This is the right-hand outer wall of an indoor vending kiosk, 200 a year. Measured from its lower front corner, it closes a body 830 mm deep and 1,690 mm high. It covers the ends of floor and roof, whose rear edges are rolled to a 40 mm outside radius, and meets the rear wall. Behind it stand three 40 mm square steel posts, centred 72, 435 and 770 mm from the front.

Two door locks sit in it, centred 26 mm from the front edge at heights of 323 and 1,502 mm. Each has a body 24 x 92 mm that passes through, a cover of 30 x 124 mm outside, and M4 screws from inside, 54 mm above and below its centre. Customers see this face and lean on it.

A wall that people lean on needs support more than thickness. The posts leave at most 323 mm of free sheet between them, so 1.5 mm DC01 is enough, at about 16 kg.

It is a flat laser-cut blank without a bend, 830 x 1,690 mm, with both rear corners cut to R40 so that it follows the rolled edges of floor and roof. It is welded to its neighbours and the posts, then powder-coated with the whole cabinet, so no joint is left bare.

Each lock gets a window of 24.6 x 92.6 mm, 0.3 mm clear all round. The lock's cover laps it by 2.7 mm at the sides and hides the cut edge. The 4.5 mm screw holes keep 5.4 mm of sheet to the window, and 13.7 mm remains between window and front edge.

The part in FreeCAD (millimetres):

```python
"""Right panel, where it stands in the cabinet: x from the cabinet's middle, y rearward from the door's face, z up from the floor.

The panel's lower front corner, from which the brief measures, lies at y = 60, z = 95.
"""

import FreeCAD as App
import Part
from FreeCAD import Vector

LEFT = Vector(-1, 0, 0)
CLEAR = {3: 3.4, 4: 4.5, 5: 5.5, 6: 6.6, 8: 9}  # clearance holes for metric screws, by thread size


def pair(half, middle=0):
    return (middle - half, middle + half)


WIDTH, DEPTH, BOTTOM, TOP, EDGE_R = 960, 890, 95, 1785, 40
SKIN = 1.5
BODY_Y = 60
HALF = WIDTH / 2
INNER = WIDTH / 2 - SKIN
LOCK_Y = 86
LOCK_Z = (418, 1597)
LOCK_BODY = (24, 92)
LOCK_SCREWS = pair(54)


def panel(ys, zs):
    """A rectangular block through the skin, between two pairs of edges."""
    return Part.makeBox(SKIN, ys[1] - ys[0], zs[1] - zs[0], Vector(INNER, ys[0], zs[0]))


side = panel((BODY_Y, DEPTH), (BOTTOM, TOP))
rear_corners = [e for e in side.Edges if abs(e.CenterOfMass.y - DEPTH) < 1e-6 and abs(e.Length - SKIN) < 1e-6]
side = side.makeFillet(EDGE_R, rear_corners)

cuts = []
for z in LOCK_Z:
    cuts.append(panel(pair(LOCK_BODY[0] / 2 + 0.3, LOCK_Y), pair(LOCK_BODY[1] / 2 + 0.3, z)))
    for screw_z in LOCK_SCREWS:
        cuts.append(Part.makeCylinder(CLEAR[4] / 2, SKIN, Vector(HALF, LOCK_Y, z + screw_z), LEFT))

result = side.cut(cuts)
Part.show(result)
```
